- Hub that carries two folding propeller blades at the tail of a drone.
- Datum: the motor's shaft axis and the flat seat of the driver, 22 mm across, that the hub is clamped against.
- An 8 mm stem stands 18 mm out of the seat, threaded from 8 mm outward. A nut 14 mm across clamps the hub and needs 8 mm of thread.
- Blades, bought: root 7.8 mm wide (nominal 8), 3 mm bore, reach 166 mm from the bore. Two flats on the root, 4.5 mm from the bore, are the stops for the open and the folded position, 90° apart.
- The open propeller measures 370 mm.
- 9,500 rpm. A blade weighs 13 g, with its centre of mass 65 mm from the bore. Motor torque is up to 1.0 N m.
- Outdoor use; 150 a year.

The propeller's size fixes the pivots: 185 - 166 = 19 mm from the shaft. There each blade pulls with 0.013 × 995² × 0.084 = 1,080 N.

I mill the yoke from 7075-T6, since bore, pivots and stop faces must lie true to each other for balance. It is a bar with round ends, 48 × 10 × 14 mm. Slots 8 mm wide leave two 3 mm cheeks at each end. Beside the 3.1 mm pivot hole the cheeks keep 2 × 3 × 6.9 = 41 mm², so the pull gives 26 MPa; the bolt bears on them with 60 MPa.

The floor of each slot lies 14.5 mm from the shaft, just where the root's flats meet it. The blade therefore stops open and folded without further parts.

The hub is 10 mm long on the stem, which leaves 8 mm of thread for the nut. The bore is 8.1 mm. Outline, forks and pivots are cut first, then the back face, then the bore.

CAD program (CadQuery, mm):

```python
"""Yoke. Lies with the shaft along y and the blades' pivots along z.

The origin is on the shaft's axis at half the hub's length; the driver's seat is at y = -5.
"""

import cadquery as cq

HANDS = (1, -1)  # left, right
COLLET_D = 8
YOKE = (58, 68)
YOKE_H = 14
PIVOT_X = 19
ROOT_W = 8
EYE_R = 4.5
PIVOT_D = 3

SHANK_R = COLLET_D / 2

slots = (
    cq.Workplane("XY")
    .pushPoints([(h * (PIVOT_X - EYE_R + 10), 0) for h in HANDS])
    .box(20, 20, ROOT_W)
)
bore = cq.Workplane("XZ").circle(SHANK_R + 0.05).extrude(10, both=True)

yoke = (
    cq.Workplane("XY")
    .slot2D(2 * PIVOT_X + YOKE[1] - YOKE[0], YOKE[1] - YOKE[0])
    .pushPoints([(h * PIVOT_X, 0) for h in HANDS])
    .circle((PIVOT_D + 0.1) / 2)
    .extrude(YOKE_H / 2, both=True)
    .cut(slots)
    .cut(bore)
)

result = yoke
```
